- Carries belt power to a snow impeller and, through a worm, to the augers. 1,150 rpm, up to 36 N m.
- Datum: auger axis, measured rearward.
- Gearcase: closed end at -50; two plain bushes of 20 bore centred near -34 and 58; seal for 20 mm at 69 to 76.
- Worm: 20 bore, cross-drilled 6 mm at 31.
- Impeller hub: 20 bore, cross-drilled 6 mm at 223 and 237.
- Rear bearing 6203 (17 bore) from 308 to 320.
- Spacer sleeve on the 17 mm end, from 320 to 327, between bearing and pulley.
- Belt pulley: 17 bore, hub from 327 to 370, 5 x 5 x 32 key, held from the end.
- In a jam the gearcase tries to turn, and the rear bearing answers with 860 N across the shaft.
- Melt water and salt. 500 a year.

The jam decides the steel, not the 36 N m. From the rear bearing to the rear bush is 256 mm, so 860 N bends the shaft with 220 N m there, or 284 MPa. At the worm's cross hole, with the tooth forces left out, it is about 155 N m, and the hole leaves a section modulus near 379 mm³: some 410 MPa. Plain carbon steel would have little left. Quenched and tempered 42CrMo4, with a yield of about 750 MPa, has margin and needs no later hardening.

The shaft is 413 mm long. Its 19.92 mm diameter runs in the bushes and takes worm and impeller, which slide on and are pinned through 6 mm holes. At 308 it steps down to 17 mm, and that shoulder stops the bearing.

It ends 1 mm short of the pulley's hub, with an M8 thread, so an end bolt can clamp the pulley. Turning does the form; seat and journal are ground, then zinc plated.

The part in CadQuery (millimetres):

```python
"""Impeller shaft."""

import cadquery as cq

PLATE = 4
SHAFT_D = 19.92  # runs with 0.08 play in the gearcase's bushes, which are glued in and keep their bore of 20
KEY_17 = (5, 3, 2.3)
BIG_PIN = 6
AUGER_Y = 160
BULKHEAD_Y = 464
WORM_PIN_AT = 31
IMPELLER_BACK_Y = 455
IMPELLER_PINS = (58, 72)
JOURNAL_D = 17
HEAD_BELT_Y = 502
BIG_HUB_SPAN = (-15, 28)
FRAME_Y = BULKHEAD_Y + PLATE
SHAFT_FRONT, SHAFT_SHOULDER, SHAFT_END = -44, FRAME_Y - AUGER_Y, HEAD_BELT_Y + BIG_HUB_SPAN[1] - 1 - AUGER_Y


def key_seat(d, key, z0, z1):
    """A DIN 6885 key seat in a shaft, toward +x."""
    width, depth, _ = key
    return (
        cq.Workplane("YZ", origin=(d / 2 - depth, 0, (z0 + z1) / 2))
        .slot2D(z1 - z0, width, 90)
        .extrude(d / 2 + depth)
    )


TAP_RUN_OUT = 5


def tapped_end(d, z, depth):
    """The corners of a tapped hole in the upper end of a shaft, from its mouth to the axis."""
    core = {8: 6.8, 12: 10.3}[d] / 2
    return [(d / 2, z), (d / 2, z - depth), (core, z - depth), (core, z - depth - TAP_RUN_OUT), (0, z - depth - TAP_RUN_OUT)]


IMPELLER_PIN_Z = [IMPELLER_BACK_Y - at - AUGER_Y for at in IMPELLER_PINS]
PULLEY_KEY_Z, END_TAP = (SHAFT_END - 38, SHAFT_END - 6), 22


def impeller_shaft_profile():
    r, j = SHAFT_D / 2, JOURNAL_D / 2
    return [(0, SHAFT_FRONT), (r - 1, SHAFT_FRONT), (r, SHAFT_FRONT + 1), (r, SHAFT_SHOULDER), (j, SHAFT_SHOULDER), (j, SHAFT_END - 1), (j - 1, SHAFT_END),
            *tapped_end(8, SHAFT_END, END_TAP)]


def make_impeller_shaft():
    shaft = cq.Workplane("XZ").polyline(impeller_shaft_profile()).close().revolve(360, (0, 0, 0), (0, 1, 0))
    pins = (
        cq.Workplane("YZ")
        .pushPoints([(0, z) for z in (WORM_PIN_AT, *IMPELLER_PIN_Z)])
        .circle(BIG_PIN / 2)
        .extrude(SHAFT_D, both=True)
    )
    return shaft.cut(key_seat(JOURNAL_D, KEY_17, *PULLEY_KEY_Z)).cut(pins)


result = make_impeller_shaft()
```
